- Turns at 80 rpm and drives an actuator's nut at 4 mm/s; the nut must not run back under load.
- Datum: front face of the thrust bearing; distances forward.
- Bearing: bore 12, 15.9 wide, behind the datum, clamped by an M10 x 1 nut 5 high, with thread lock.
- Gear hub: bore 16.1, 15.2 long, centred at 13.1, with a 5 x 5 x 12 key and DIN 471 circlips.
- Acetal drive nut: thread works from 35.7 to 225.8, and 3 mm on if a limit switch fails. A brass spare nut rides behind it, from 26.
- At the end of that overtravel the drive nut meets a stop with an M8 stub 10 long, screwed into the tip with thread lock, as the nut drags it in the direction that unscrews it. Screw and stop run inside a 20.4 mm bore.
- 6,000 N push, 4,000 N pull, 7.4 N m. The load's two pins are up to 475 mm apart.
- Greased; 20,000 a year.

4 mm/s at 80 rpm is a 3 mm lead. On a 16 mm trapezoidal thread that is an angle of 3.8 degrees, which locks itself down to a friction of 0.064. Greased acetal can fall to 0.05: 6,000 N then turn the screw with 0.6 N m, which is less than 0.03 N m at the motor behind its 22:1 worm gear. The motor's brushes hold that, and the control box shorts the motor at rest.

The root is 12.5 mm. Taken as a column over the full 475 mm it buckles at 11 kN, against 6 kN of push. C45 turns well and is strong enough as it comes. The thread is cut between chuck and tailstock and polished for the acetal.

The rear end is stepped for assembly: M10 x 1, a 12 mm journal, then a shoulder that takes the push. A pull hangs on the M10 end, whose relief of 8.6 mm sees 4,000 / 58 = 69 MPa.

The gear's seat is 16 mm across, with a keyway 3 mm deep between two circlip grooves. A relief of 12.2 mm, 4.5 long, lets the threading tool start clear of it.

The thread ends at 228.8 mm, where the stop seats. The tip is tapped M8, 13 deep, and its 9 mm countersink takes the tailstock's centre.

CAD program (CadQuery, mm):

```python
"""Lead screw. z runs forward from the bearing's front face; HEAD_FRONT and the names in _X count from the actuator's rear pin."""

import math
import cadquery as cq

STROKE = 150
OFF_LIMIT = 1.8
OVERRUN = 3  # the nut's room past its limits, to the gear's seat and to the tip stop
HEAD_FRONT = 37
EDGE = 0.5  # usual chamfer
WHEEL_X = 66
INSERT_L = 7.6
HUB_L = 2 * INSERT_L
KEY_W = 5
KEY_L = 12
KEY_DEEP = 3
SCREW_D = 16
LEAD = 3
SCREW_ROOT = 12.5
FLANK_ANGLE = 15
SCREW_FLAT = 1
BEARING_X = HEAD_FRONT
BEARING_BORE = 12
BEARING_W = 15.9
SHAFT_GROOVE_D = 15.2
SHAFT_GROOVE_W = 1.1
SCREW_X = BEARING_X + BEARING_W  # its shoulder
SHAFT_GROOVES_X = [WHEEL_X + side * ((HUB_L + SHAFT_GROOVE_W) / 2 + 0.05) for side in (-1, 1)]  # their middles
SEAT_END, THREAD_START, RELIEF_D = 22.8, 27.3, 12.2
TAIL_D = 10
TAIL_RELIEF_D = 8.6
TAIL_RELIEF_W = 2
TAIL_END = 22.9
TIP_D, TIP_PITCH, TIP_TAPPED, TIP_DRILLED, CENTRE_D = 8, 1.25, 13, 17, 9  # a tapped centre hole
NUT_X = SCREW_X + SEAT_END + OVERRUN + OFF_LIMIT
NUT_L = 50
NUT_LEAD_IN = 1.9
THREAD_END = NUT_X - OFF_LIMIT + NUT_L + STROKE + OVERRUN - SCREW_X


def tan(degrees):
    return math.tan(math.radians(degrees))


def turned(profile):
    """An outline of (radius, z), revolved about z."""
    return cq.Workplane("XZ").polyline(profile).close().revolve(360, (0, 0, 0), (0, 1, 0))


def ring(outer, bore, z0, z1):
    return cq.Workplane("XY", origin=(0, 0, z0)).circle(outer / 2).circle(bore / 2).extrude(z1 - z0)


def helical_groove(floor_r, mouth_r, floor_w, flank, lead, z0, z1):
    """The turns of a right-hand groove that passes z = 0 on the +x side, from below z0 to above z1."""
    mouth_w = floor_w + 2 * abs(mouth_r - floor_r) * tan(flank)
    turn = (
        cq.Workplane("XZ")
        .polyline([(floor_r, -floor_w / 2), (mouth_r, -mouth_w / 2), (mouth_r, mouth_w / 2), (floor_r, floor_w / 2)])
        .close()
        .sweep(cq.Wire.makeHelix(lead, lead, floor_r), isFrenet=True)
    )
    turns = range(math.floor(z0 / lead - 0.5), math.ceil(z1 / lead + 0.5))
    return cq.Workplane("XY").newObject([turn.val().moved(cq.Location((0, 0, k * lead))) for k in turns])


def screw_tail_profile():
    """From the M10 x 1 end to the start of the thread."""
    tail, relief, journal, seat, end = TAIL_D / 2, TAIL_RELIEF_D / 2, BEARING_BORE / 2, SCREW_D / 2, TAIL_RELIEF_W - BEARING_W
    return [(0, -TAIL_END), (tail - EDGE, -TAIL_END), (tail, EDGE - TAIL_END), (tail, -BEARING_W), (relief, -BEARING_W), (relief, end), (journal - EDGE, end), (journal, end + EDGE),
            (journal, 0), (seat, 0), (seat, SEAT_END), (RELIEF_D / 2, SEAT_END), (RELIEF_D / 2, THREAD_START), (0, THREAD_START)]


crest, tapped, drilled = SCREW_D / 2, THREAD_END - TIP_TAPPED, THREAD_END - TIP_DRILLED
thread = turned([(0, THREAD_START), (crest, THREAD_START), (crest, THREAD_END - NUT_LEAD_IN), (crest - NUT_LEAD_IN, THREAD_END), (CENTRE_D / 2, THREAD_END),
                 (TIP_D / 2, THREAD_END - (CENTRE_D - TIP_D) / 2 / tan(30)), (TIP_D / 2, tapped), ((TIP_D - TIP_PITCH) / 2, tapped), ((TIP_D - TIP_PITCH) / 2, drilled), (0, drilled - (TIP_D - TIP_PITCH) / 2 * tan(20))])
thread = thread.cut(helical_groove(SCREW_ROOT / 2, crest + 0.2, SCREW_FLAT, FLANK_ANGLE, LEAD, THREAD_START, THREAD_END))

tail = turned(screw_tail_profile())
for x in SHAFT_GROOVES_X:
    tail = tail.cut(ring(SCREW_D + 1, SHAFT_GROOVE_D, x - SCREW_X - SHAFT_GROOVE_W / 2, x - SCREW_X + SHAFT_GROOVE_W / 2))
keyway = cq.Workplane("YZ", origin=(crest - KEY_DEEP, 0, WHEEL_X - SCREW_X)).slot2D(KEY_L, KEY_W, 90).extrude(KEY_W)
tail = tail.cut(keyway)

result = thread.union(tail)
```
